- Passes current for a small water pump through the wall of a removable bin: 5 V, 0.12 A.
- Datum: the wall's outer face. The wall is 2.6 mm of clear plastic there, with a 2.5 mm hole.
- Outside, a 2 mm spring pin presses on it each time the bin goes home. The pin's tip rests between 0 and 1.9 mm from the wall.
- The bin may sit 0.3 mm off to either side.
- The neighbouring contact is 6 mm away, centre to centre.
- Inside, a thin wire is soldered to it, in a corner that must stay dry.
- Splashes and damp dust outside.
- 120,000 a year.

A headed pin does the whole job: a face outside, a shank through the wall and a tail for the wire. Brass heads well, solders well and doesn't rust. At 120,000 a year cold heading wastes almost nothing, where turning would cut most of the bar away. Nickel plating keeps the face clean in the damp.

The head is 4.6 mm across with a small chamfer, leaving a 4 mm flat. The 2 mm pin can wander 1 mm before it reaches the edge, three times the bin's play. Heads of that size stay 1.4 mm apart. At 0.9 mm thick, the face sits near the middle of the pin's range.

The shank is 2.4 mm across, 0.1 mm less than the hole. At 2.5 mm it would leave no room for glue, and a shank on the large side could crack the wall. Glue fills the 0.05 mm all round, seals it and stops it from turning.

The shank is 5 mm long, so 2.4 mm stands out inside. The wire is soldered to the shank's end before the stud goes in, with the solder kept within the shank's width, and is threaded through the hole ahead of it. An iron on the fitted stud would soften the plastic round it and spoil the seal.

CAD program (FreeCAD, mm):

```python
"""Contact stud."""

import FreeCAD as App
import Part
from FreeCAD import Vector


def turned(*corners):
    """A half section (r, z), revolved about Z."""
    points = [Vector(r, 0, z) for r, z in corners]
    face = Part.Face(Part.makePolygon(points + points[:1]))
    return face.revolve(Vector(0, 0, 0), Vector(0, 0, 1), 360)


def stud_section():
    """As (r, z); in its 2.5 hole the shank leaves 0.05 all round for glue."""
    return [(0, 0.9), (2, 0.9), (2.3, 0.6), (2.3, 0), (1.2, 0), (1.2, -4.7), (1, -5), (0, -5)]


def make_contact_stud():
    return turned(*stud_section())


result = make_contact_stud()
Part.show(result)
```
